A robot's forearm rolls about its own length through two gear stages. This wheel takes the motor's torque in the first stage and passes it to a short shaft.

Measured from the bearing face at one end of the shaft's seat:

- The seat is 10.02 mm in diameter and ends at a shoulder at 13 mm.
- The motor pinion has 15 teeth, module 1, 20°, profile shift +0.3. It reaches from 1 to 13 mm, at 52.5 mm centres. Ratio 6:1.
- The case floor lies level with the bearing face.
- A large gear of the second stage overlaps this wheel from 14 mm on.
- Peak torque on the shaft is 7.6 N m, reversing, at up to 550 rpm.
- Play in the mesh is 0.06 mm. Grease lubrication.

The shop makes 500 a year.

Ratio and pinion fix 90 teeth of module 1, and the centre distance asks for a profile shift of −0.3. The wheel is then 91.4 mm across.

Its width has to fit between the case floor and the large gear. Teeth from 3 to 12 mm stay 3 mm off the floor and 2 mm off that gear, and still lie wholly within the pinion's length. Short hubs of 15 mm diameter fill the rest of the seat, so the wheel is held between bearing and shoulder.

There is no key. The 0.02 mm interference presses with about 200 MPa under the disc, which grips 0.12 × 200 × π × 10 × 9 × 5 = 34 N m, over four times the peak. A keyway would only weaken a 10 mm shaft.

The blank is turned from 16MnCr5, then hobbed and case-hardened. Bore and flanks are ground afterwards, which takes out the distortion of a thin disc. Each tooth is 0.03 mm thinner than nominal, half of the play.

The model, in FreeCAD:

```python
"""Roll intermediate wheel, about the z axis. The bearing face from which the brief measures lies at z = 28, the shaft's shoulder at z = 41."""

import math
import FreeCAD as App
import Part
from FreeCAD import Vector

EDGE = 0.3
MODULE, TEETH, SHIFT, THINNED, ANGLE = 1, 90, -0.3, 0.03, 20
Z0, Z1 = 31, 40
TIP = MODULE * (TEETH + 2 + 2 * SHIFT)

ROLL_FLOOR = 28
ROLL_TOP = 41
HUB = 15
BORE = 10
Z = Vector(0, 0, 1)


def polar(r, angle):
    return Vector(r * math.cos(math.radians(angle)), r * math.sin(math.radians(angle)), Z0)


def spun(points):
    """A solid of revolution about z from points (radius, z)."""
    corners = [Vector(r, 0, z) for r, z in points]
    return Part.Face(Part.makePolygon(corners + corners[:1])).revolve(Vector(0, 0, 0), Z, 360)


def tooth_gaps():
    """What the hob takes out of a blank: involute gaps, with a tooth on +x."""
    alpha = math.radians(ANGLE)
    base = MODULE * TEETH / 2 * math.cos(alpha)
    top, root = TIP / 2 + 0.05 * MODULE, TIP / 2 - 2.25 * MODULE
    middle = (root + top) / 2

    def half(r):
        roll = math.acos(base / r)
        return math.degrees((math.pi / 2 + 2 * SHIFT * math.tan(alpha) - THINNED / MODULE) / TEETH + math.tan(alpha) - alpha - math.tan(roll) + roll)

    flanks = []
    for k in range(TEETH):
        a = 360 * k / TEETH
        rising = [polar(r, a - half(r)) for r in (root, middle, top)]
        falling = [polar(r, a + half(r)) for r in (top, middle, root)]
        flanks.append(Part.Arc(*rising).toShape())
        flanks.append(Part.LineSegment(rising[-1], falling[0]).toShape())
        flanks.append(Part.Arc(*falling).toShape())
        flanks.append(Part.LineSegment(falling[-1], polar(root, a + 360 / TEETH - half(root))).toShape())
    toothed = Part.Face(Part.Wire(flanks)).extrude(Z * (Z1 - Z0))
    return Part.makeCylinder(top + 1, Z1 - Z0, Vector(0, 0, Z0)).cut(toothed)


blank = spun([
    (HUB / 2 - EDGE, ROLL_FLOOR),
    (HUB / 2, ROLL_FLOOR + EDGE),
    (HUB / 2, Z0),
    (TIP / 2 - EDGE, Z0),
    (TIP / 2, Z0 + EDGE),
    (TIP / 2, Z1 - EDGE),
    (TIP / 2 - EDGE, Z1),
    (HUB / 2, Z1),
    (HUB / 2, ROLL_TOP - EDGE),
    (HUB / 2 - EDGE, ROLL_TOP),
    (BORE / 2 + EDGE, ROLL_TOP),
    (BORE / 2, ROLL_TOP - EDGE),
    (BORE / 2, ROLL_FLOOR + EDGE),
    (BORE / 2 + EDGE, ROLL_FLOOR),
])
# The seam of the blank lies in a tooth gap, so that each tooth tip stays whole
blank.rotate(Vector(0, 0, 0), Z, 180 / TEETH)

result = blank.cut(tooth_gaps())
Part.show(result)
```
